This is the front cover of a desk-standing robot hand. It hides the frame and drives and is handled when the hand is carried, but takes no finger load. Datum: wrist axis at bench level; x toward the thumb, y toward the back, z up.

- Meets a 60 mm round stand at z 48, flush. The stand's 54.2 mm spigot reaches up inside to z 51.
- Three M2 screws come from behind, out of a frame with faces at (-41.5, -8, 100), (34.9, -3, 146) and (4, -21, 61).
- Meets a back cover along both sides, on faces leaning 25°: y 17 at x -53 and 42.5, and 4.7 less for each 10 mm inward.
- A finger block slides down inside. One M2 screw ties it at (-49.2, 4.5, 162), on a side face leaning 11°.
- The thumb's swing axis passes (3.5, -25, 83.7), leaning 28° toward the little finger. Its body reaches 12 mm inward and forward of the axis, 28 mm outward, 35 mm into the palm and 27 mm up, and swings 80° forward. As the thumb bends, its servo's horn rises to 31 mm. The body stands on a fixed shelf, which lies 1.3 to 3.4 mm below that point along the axis, reaches 13.2 mm inward and forward and 36.8 mm outward, and shows in the same opening but doesn't stand out of it.
- The gripping face, x -44 to 31 above z 152, stays open.
- Width at most 120 mm, top below z 175.
- 100 a year.

The shell has to grow from a 60 mm circle into a palm and swell round the thumb, with two large openings. At 100 a year I print it in PETG, upright on the wrist rim, with a brim and supports.

The wall is 2.7 mm. A lip of about half that thickness reaches 2 mm behind the back cover's edge and locates it. Three 6.4 mm bosses hold M2 inserts where the frame's screws arrive.

The thumb window follows the leaning swing axis, so the thumb's body passes without a wider gap. The notch in front has its lower edge between z 148.5 and 151, below the gripping face.

Beside the little finger, a 3 mm lug takes the side screw. It stands free of the wall over most of its height and has a chamfered inner face, so it springs aside as the finger block slides down.

CAD program (CadQuery, mm):

```python
"""Palm shell."""

import math
import cadquery as cq

HEAD_ROOM = 4.6
LEAD_IN = 0.3
INSERT_M2 = (3, 3)
CLEAR_M2 = 2.4
LONG, SHORT = (26.5, 22.5), (22.5, 19)  # middle segment and tip: index to ring finger, little finger
KNUCKLE_Y = 9
FINGERS = {"little": (-43.8, 176, 11, 75, SHORT, "back"), "ring": (-25.5, 186.5, 7, 76, LONG, "front"),
           "middle": (-5, 192.5, 4.5, 75, LONG, "back"), "index": (15.5, 196.5, 2, 72, LONG, "front")}
STATION_W = 16
STATION_SIDE_SCREW = (-4.5, -12.7)
THUMB_AT, THUMB_LEAN = (3.5, -25, 83.7), 28
WRIST_D, WRIST_Z, WALL, LAP, LAP_GAP = 60, 48, 2.7, 2, 0.2
COLLAR_H, COLLAR_LINE = 6, (0.5, 0.25)  # the line where the wrist's collar meets the flare: width and depth
SEAM_X, SEAM_Y, SEAM_ANGLE = (-53, 42.5), 17, 25  # the back cover's seam runs square through the side walls
PALM_ROWS = [(48, -30, 30, -30, 30, 30, 30), (52, -30, 30, -30, 30, 30, 30), (58, -31, 31.5, -30.5, 30, 30, 30), (65, -35.5, 35, -30.5, 29.5, 29, 29),
             (75, -42, 39, -28.5, 29, 26, 27), (85, -46.5, 42, -24.5, 28.5, 22, 25), (98, -50.5, 44.5, -19.5, 28, 17, 22), (113, -53, 45, -16, 28, 14, 21),
             (128, -54.5, 44, -14.6, 28, 12, 20), (143, -55.5, 43, -14.4, 28, 11, 20), (162, -55.5, 41, -14.4, 28, 11, 20),
             (174, -55.5, 40, -14.4, 28, 11, 20), (190, -55.5, 39, -14.4, 24.5, 11, 19)]
THENAR, THENAR_R, THENAR_BLEND = ((-22, 44.5), (-16.2, 34), (-22, 60)), 18, 13  # the ball of the thumb, in the thumb's frame
THENAR_LEAN = (0.88, 0.007, 0.3)  # how its front falls back above the shelf: at the axis, and more for each mm outward; below the shelf
WINDOW = [(-17.4, -3.7, 2.5), (70, -3.7), (70, 26), (40, 29, 5), (32.5, 33.4, 4), (8, 32, 60), (-14.6, 28, 4)]
WINDOW_BACK = -5
BROW, BROW_H = [(-13, 27), (-4, 32.3, 20), (13, 35.6, 25), (24, 32), (12, 27)], 0.6  # the raised rim along the window's upper edge; it ends short of the closing thumb
NOTCH = [(-50, 170), (-48.5, 148.5, 3), (33.5, 151, 2.5), (34, 170)]
RIM_Z, RIM_RISE, RIM_FALL = 160.5, 2, 6  # the top edge rises toward the thumb and falls toward the back, degrees
LUG = (3, -10.5, 2, -7, -18.5)  # thickness, y from, y to, top, bottom, beside the little finger's station
SHELL_SCREWS = [(-41.5, -8, 100), (34.9, -3, 146), (4, -21, 61)]  # where the frame meets the shell's bosses
BOSS_D = 6.4


def station_frame(name):
    x, z, fan = FINGERS[name][:3]
    return cq.Location((x, KNUCKLE_Y, z), (0, 1, 0), -fan)


# the thumb's (x, z) outlines, facing the palm side
THUMB_FRONT = cq.Plane(
    origin=(THUMB_AT[0], WINDOW_BACK, THUMB_AT[2]),
    xDir=(math.cos(math.radians(THUMB_LEAN)), 0, math.sin(math.radians(THUMB_LEAN))),
    normal=(0, -1, 0),
)


def outline(points, plane):
    """A closed outline through corners; a third number rounds the corner."""
    marks = []
    for a, b, c in zip(points[-1:] + points, points, points[1:] + points[:1]):
        p = cq.Vector(*b[:2])
        u, v = (cq.Vector(*a[:2]) - p).normalized(), (cq.Vector(*c[:2]) - p).normalized()
        half, r = u.getAngle(v) / 2, b[2] if len(b) > 2 else 0
        mark = (p + u * (r / math.tan(half)), p + (u + v).normalized() * (r / math.sin(half) - r), p + v * (r / math.tan(half))) if r else (p,)
        marks.append([m.toTuple()[:2] for m in mark])
    wire = cq.Workplane(plane).moveTo(*marks[0][-1])
    for mark in marks[1:] + marks[:1]:
        if len(mark) == 3:
            wire = wire.lineTo(*mark[0]).threePointArc(mark[1], mark[2])
        elif mark is not marks[0]:
            wire = wire.lineTo(*mark[0])
    return wire.close()


def block(x0, x1, y0, y1, z0, z1):
    return cq.Workplane("XY", origin=(x0, y0, z0)).box(x1 - x0, y1 - y0, z1 - z0, centered=False)


def hole(d, mouth, depth, lead=LEAD_IN):
    """A hole toward the palm side with a lead-in at its mouth."""
    return (
        cq.Workplane("XY", origin=mouth)
        .polyline([(0, 0), (d / 2 + lead, 0), (d / 2, -lead), (d / 2, -depth), (0, -depth)])
        .close()
        .revolve(360, (0, 0, 0), (0, 1, 0))
    )


def blend(rows, z):
    """The row at z, on a smooth curve through the given rows that never overshoots them."""
    k = max(i for i in range(len(rows) - 1) if i == 0 or rows[i][0] <= z)
    rate = lambda i, n: (rows[i + 1][n] - rows[i][n]) / (rows[i + 1][0] - rows[i][0])
    h = rows[k + 1][0] - rows[k][0]
    t, out = (z - rows[k][0]) / h, []
    for n in range(1, len(rows[0])):
        p, q = (2 * a * b / (a + b) if a * b > 0 else 0 for a, b in ((rate(max(i - 1, 0), n), rate(min(i, len(rows) - 2), n)) for i in (k, k + 1)))
        out.append((1 + 2 * t) * (1 - t) ** 2 * rows[k][n] + t * (1 - t) ** 2 * h * p + t * t * (3 - 2 * t) * rows[k + 1][n] + t * t * (t - 1) * h * q)
    return out


def ring(points):
    return cq.Wire.assembleEdges([cq.Edge.makeSpline(points, periodic=True, parameters=list(range(len(points) + 1)))])


def ease(t, width=3):
    """Nothing below zero and t above it, with a round corner between."""
    return width * math.log1p(math.exp(t / width))


def palm_gap(x, y, z, row):
    """How far a point lies outside the skin: the palm's rounded section, blended with the ball of the thumb."""
    x0, x1, y0, y1, r_front, r_back = row
    r = r_front if y < (y0 + y1) / 2 else r_back
    q = (abs(x - (x0 + x1) / 2) - (x1 - x0) / 2 + r, abs(y - (y0 + y1) / 2) - (y1 - y0) / 2 + r)
    palm = math.hypot(max(q[0], 0), max(q[1], 0)) + min(max(q), 0) - r
    c, s = math.cos(math.radians(THUMB_LEAN)), math.sin(math.radians(THUMB_LEAN))
    u, w = (x - THUMB_AT[0]) * c + (z - THUMB_AT[2]) * s, (z - THUMB_AT[2]) * c - (x - THUMB_AT[0]) * s
    v = y - THUMB_AT[1] - (THENAR_LEAN[0] + THENAR_LEAN[1] * u) * ease(w - 3) - THENAR_LEAN[2] * ease(-w - 6)
    q = [max(lo - p, p - hi if k != 1 else y - THUMB_AT[1] - hi) + THENAR_R for k, (p, (lo, hi)) in enumerate(zip((u, v, w), THENAR))]
    ball = math.hypot(*(max(p, 0) for p in q)) + min(max(q), 0) - THENAR_R
    width = THENAR_BLEND * min((z - WRIST_Z - 2) / 18, 1)
    share = max(width - abs(palm - ball), 0) / width if width > 0 else 0
    return min(palm, ball) - share**2 * max(width, 0) / 4


def palm_sections():
    """Level sections of the skin: for each point, its place and the level step that takes it 1 mm inward."""
    sections, count = [], 72
    for k in range(40):
        z = WRIST_Z + (PALM_ROWS[-1][0] - WRIST_Z) * (0.7 * k / 39 + 0.3 * (k / 39) ** 2)
        row, above, points = blend(PALM_ROWS, z), blend(PALM_ROWS, z + 0.01), []
        cx, cy, a, b = (row[0] + row[1]) / 2, (row[2] + row[3]) / 2, (row[1] - row[0]) / 2, (row[3] - row[2]) / 2
        for n in range(count):
            dx, dy, lo, hi = a * math.sin(2 * math.pi * n / count), b * math.cos(2 * math.pi * n / count), 0.5, 2.6
            for _ in range(20):
                mid = (lo + hi) / 2
                x, y = cx + dx * mid, cy + dy * mid
                lo, hi = (mid, hi) if palm_gap(x, y, z, row) < 0 else (lo, mid)
            here = palm_gap(x, y, z, row)
            normal = cq.Vector(palm_gap(x + 0.01, y, z, row) - here, palm_gap(x, y + 0.01, z, row) - here, palm_gap(x, y, z + 0.01, above) - here).normalized()
            points.append((cq.Vector(x, y, z), cq.Vector(normal.x, normal.y, 0) * (-1 / (1 - normal.z**2))))
        sections.append(points)
    return sections


SECTIONS = palm_sections()


def palm_skin(depth=0):
    return cq.Workplane(obj=cq.Solid.makeLoft([ring([p + inward * depth for p, inward in points]) for points in SECTIONS]))


def above_rim():
    tilt = cq.Location((-8, 0, RIM_Z)) * cq.Location((0, 0, 0), (1, 0, 0), -RIM_FALL) * cq.Location((0, 0, 0), (0, 1, 0), -RIM_RISE)
    return cq.Workplane(obj=block(-80, 80, -60, 60, 0, 60).val().moved(tilt))


def behind_seam(shift=0):
    slope, middle = math.tan(math.radians(SEAM_ANGLE)), sum(SEAM_X) / 2
    vee = [(x, SEAM_Y + shift + (abs(x - middle) - SEAM_X[1] + middle) * slope) for x in (-70, middle, 70)]
    return cq.Workplane("XY", origin=(0, 0, WRIST_Z - 1)).polyline([*vee, (70, 45), (-70, 45)]).close().extrude(160)


def collar_line():
    disc = cq.Workplane("XY", origin=(0, 0, WRIST_Z + COLLAR_H)).circle((WRIST_D + 8) / 2).extrude(COLLAR_LINE[0])
    return disc.cut(palm_skin(COLLAR_LINE[1]))


little, (thick, y0, y1, top, low) = station_frame("little"), LUG
face = -STATION_W / 2
mid_wall = palm_skin(WALL / 2 + LAP_GAP / 2)

part = palm_skin().cut(behind_seam()).cut(above_rim()).cut(collar_line())

# lip for the back cover
lip = mid_wall.intersect(behind_seam().cut(behind_seam(LAP))).cut(above_rim())
part = part.union(lip)

brow = outline(BROW, THUMB_FRONT).extrude(50).intersect(palm_skin(-BROW_H))
part = part.union(brow).cut(palm_skin(WALL))

part = part.cut(outline(NOTCH, "XZ").extrude(30))
part = part.cut(outline(WINDOW, THUMB_FRONT).extrude(50))

for screw in SHELL_SCREWS:
    boss = cq.Workplane("XZ", origin=screw).circle(BOSS_D / 2).extrude(16).intersect(mid_wall)
    part = part.union(boss).cut(hole(INSERT_M2[0], screw, 4.2))

# it springs aside as the little finger's station slides in behind it
lug = (
    block(face - thick, face, y0, y1, low, top)
    .edges("|X and >Z")
    .fillet(1.5)
    .faces(">X")
    .edges()
    .chamfer(2 * LEAD_IN)
)
part = part.union(cq.Workplane(obj=lug.val().moved(little)))
foot = cq.Workplane(obj=block(face - 9, face - 1, y0, y1, low, low + 3.5).val().moved(little))
part = part.union(foot.intersect(mid_wall))

shank = cq.Workplane("YZ", origin=(face - thick, *STATION_SIDE_SCREW)).circle(CLEAR_M2 / 2).extrude(thick)
head = cq.Workplane("YZ", origin=(face - thick - 4, *STATION_SIDE_SCREW)).circle((HEAD_ROOM - 0.4) / 2).extrude(thick + 2)
for tool in (shank, head):
    part = part.cut(cq.Workplane(obj=tool.val().moved(little)))

result = part
```
